Datum: the middle of the shelf, x across the cart, y to the rear.

- Job: carries a 45 kg welding power source inside a tube frame.
- Frame: rails 38.1 mm wide, with centre lines at x = ±266 and y = ±207.8 mm. The side and front rails lie below the shelf; the rear one is welded on top of it. Square posts of 38.1 mm stand at the four crossings.
- The power source has M8 threads in its feet at x = ±200, y = -106.8 and +93.2 mm, screwed from below.
- Two 16 mm mains cables pass down at x = 92 and 148, y = 169.2 mm, and must not chafe.
- Jolts reach 0.5 g. Indoor use.
- Quantity: 300 a year.

The feet stand only 47 mm inside the side rails, so a flat sheet can carry them without ribs. Each foot brings 110 N. Over a strip 100 mm wide, 3.04 mm sheet sees 110 x 47 / 154 = 34 MPa, which leaves room for jolts.

I cut the shelf from DC01 by laser and leave it flat. Its edges run to the rails' centre lines, so 19 mm overlaps each rail and the other half stays free for stitch welds. The corners are notched to clear the posts by 6 mm, which absorbs welding scatter in the frame. The four foot holes are 10 mm for M8 screws, because the feet vary in place; the frame's scatter does not matter here, as the power source is screwed to the shelf alone. Two 25 mm holes take rubber grommets of 19 mm bore for the mains cables.

The part in build123d (millimetres):

```python
"""Shelf. y = 0 is the cart's front, so the shelf's middle lies at y = 1066.8; z = 0 is its underside."""

from types import SimpleNamespace as Sizes
from build123d import *

LENGTH = 1300
RAIL = 50.8
POST = 38.1
PLATE = 3.04
HANDLE_X = 266
HANDLE_YS = (859, LENGTH - RAIL / 2)
STOP_RAIL_Z = 855
SWITCH_PLATE = Sizes(x=120, wide=120, y=HANDLE_YS[1] - POST / 2, z=780, low=725, top=STOP_RAIL_Z + 10, glands=56, way_y=1236)  # plate of the main switch, above the shelf; x, glands and way_y place the two mains cables
GROMMET = Sizes(hole=25, bore=19, wall=PLATE)
WELDER = Sizes(long=660, deep=320, high=420, y=1060, cover=45, feet=(400, 200), lid=24, heads=((-215, 375), (215, 375), (0, 312)), end_head=(307, 398))


def grid(wide, deep):
    """The corners of a hole pattern; one row if it has no depth."""
    return [(x, y) for x in (-wide / 2, wide / 2) for y in sorted({-deep / 2, deep / 2})]


def row(pitch, count):
    return [pitch * (k - (count - 1) / 2) for k in range(count)]


HANDLE_WIDE, HANDLE_DEEP = 2 * HANDLE_X - POST, HANDLE_YS[1] - HANDLE_YS[0] - POST


def welder_feet():
    return [(x, WELDER.y + y) for x, y in grid(*WELDER.feet)]


SHELF_WAYS = [(SWITCH_PLATE.x + x, SWITCH_PLATE.way_y) for x in row(SWITCH_PLATE.glands, 2)]  # from the main switch, and to it

with BuildPart() as shelf:
    with BuildSketch():
        with Locations((0, sum(HANDLE_YS) / 2)):
            RectangleRounded(HANDLE_WIDE - 12, HANDLE_DEEP + POST, 2)
            RectangleRounded(HANDLE_WIDE + POST, HANDLE_DEEP - 12, 2)
        with Locations(*welder_feet()):
            Circle(5, mode=Mode.SUBTRACT)
        with Locations(*SHELF_WAYS):
            Circle(GROMMET.hole / 2, mode=Mode.SUBTRACT)
    extrude(amount=PLATE)

result = shelf.part
```
